Backbone of a small radio-controlled tracked chassis. It carries the load and covers the drive rod. x runs forward from the middle of the front cross strip, z up from the backbone's underside.

- Welded on below, all steel: the front strip, 25 mm wide, at x = 0; a 42 mm wide hitch plate from x = -148 backwards; a gear support from x = 28 forwards.
- The rod runs at z = 23. Its joint has a 12 mm hub from x = 67 and a turning 16 mm fork from x = 73.5.
- An M4 screw enters the hub from above at x = 70.5.
- Bracket holes in the hitch plate begin at x = -277.5 and must stay open from above.
- A body is clamped on top: 20 N, plus a 100 N hand anywhere. The side frames hold the chassis at x = 0 and x = -160.
- Damp outdoor use; 50 a year.

The section was chosen round the rod. Its joint's hub reaches z = 29. A 30 mm square tube with a 1 mm wall has its roof inside at exactly 29 and would rub if the roof ran on over the hub; 32 mm leaves 2 mm. The scallop described below takes the roof away from x = 64 forwards, though, and the hub only begins at x = 67, so a 30 mm tube would clear it too. The hub doesn't force 32 mm, but that size clears it with or without the cut.

Strength is no issue. A hand at the rear end, 75 mm behind the support, gives 100 x 75 / 1,200 = 6 MPa, so a 1 mm wall will do. Mild steel S235 welds to the plates below. Left bare, its 1 mm wall would rust from both sides in damp use. So the frame is primed and painted after welding, and once the paint is dry the tube's inside is sprayed with cavity wax through its open ends, before the rod goes in.

The tube is sawn to 306 mm, from x = -235 to x = 71. That ends it 2.5 mm short of the turning fork and well clear of the bracket holes. The joint's screw then lies half a millimetre inside the front end, so a scallop is milled 7 mm into the roof there, and the screw drops in from above. The rear end has the same scallop. The side walls stay whole.

The part in build123d (millimetres):

```python
"""Spine.

x = 0 lies 94 mm behind the middle of the front cross strip; z = 0 is the tube's axis, 16 mm above its underside.
After welding it is painted outside and waxed inside.
"""

from build123d import *

SPINE = 32
SPINE_REAR = -141
SPINE_FRONT = 165
TUBE_WALL, TUBE_R = 1, 2
SCALLOP_R, SCALLOP_DEPTH, SCALLOP_CUT = 18, 7, 2.5


def tube_section(size, x):
    with BuildSketch(Plane.YZ.offset(x)) as sketch:
        RectangleRounded(size, size, TUBE_R)
        RectangleRounded(size - 2 * TUBE_WALL, size - 2 * TUBE_WALL, TUBE_R - TUBE_WALL, mode=Mode.SUBTRACT)
    return sketch.sketch


with BuildPart() as spine:
    extrude(tube_section(SPINE, SPINE_REAR), SPINE_FRONT - SPINE_REAR, dir=(1, 0, 0))
    reach = SCALLOP_R - SCALLOP_DEPTH
    with Locations((SPINE_REAR - reach, 0, SPINE / 2), (SPINE_FRONT + reach, 0, SPINE / 2)):
        Hole(SCALLOP_R, SCALLOP_CUT)

result = spine.part
```
